Small switches are screwed to a bracket beside a contactor, and the nuts for their screws sit in a narrow gap that no spanner can enter. This part takes both screws of one switch.

- Two M3 screws with an adhesive locking coat, 24.47 mm apart, come through slots in the bracket, 3.4 mm wide and 5.8 mm long, and reach 3.2 mm beyond its rear face.
- Gap from that face to the contactor's wall: 4.4 mm.
- A moving pin passes 10.5 mm from the line that joins the screws.
- Both screws are tightened from the front, with nothing held behind.
- When they are loosened, the switch must slide 1.2 mm either way along the slots and take this part with it.
- The contactor's blows shake the joint at every operation, and the switch must not creep.
- Indoors, -20 to +50 °C.
- Four per cabinet, 2,000 a year.

Loose nuts would spin in a gap that no tool can enter. One plate with both threads cannot: each screw stops it from turning while the other is tightened. It also moves with the switch when that is adjusted.

The screws' locking coat sets in the plate's threads and keeps the contactor's blows from working them loose. Loosening a screw breaks that bond, so after an adjustment both are replaced with new coated ones, one at a time, while the other holds the plate in the gap.

The plate is 3 mm DC01. That gives the M3 screws a thread as long as their diameter and lets them come 0.2 mm through, which leaves 1.2 mm to the contactor's wall.

Its outline is a slot shape, 8 mm wide and 32.5 mm long, with the threads 24.47 mm apart. The 8 mm width bridges the bracket's 3.4 mm slots, so the clamping force lands on sheet to either side. It leaves 2.5 mm of metal beside each thread and stays over 5 mm from the pin in any setting. The round ends have no corners to catch in the gap.

The outline is laser cut, and the holes are drilled and tapped. Tumbling takes off the burrs, so the plate lies flat, and zinc plating protects it.

The model, in CadQuery:

```python
"""Nut plate. Behind the bracket, for both screws of a switch."""

import math
import cadquery as cq

MICRO_HOLES = [(-11.1, 5.15), (11.1, -5.15)]
NUT_PLATE_W = 8
NUT_PLATE_T = 3

span = math.dist(*MICRO_HOLES)
result = (
    cq.Workplane("XY")
    .slot2D(span + NUT_PLATE_W, NUT_PLATE_W)
    .extrude(NUT_PLATE_T)
    .pushPoints([(-span / 2, 0), (span / 2, 0)])
    .circle(3 / 2)  # tapped M3
    .cutThruAll()
)
```
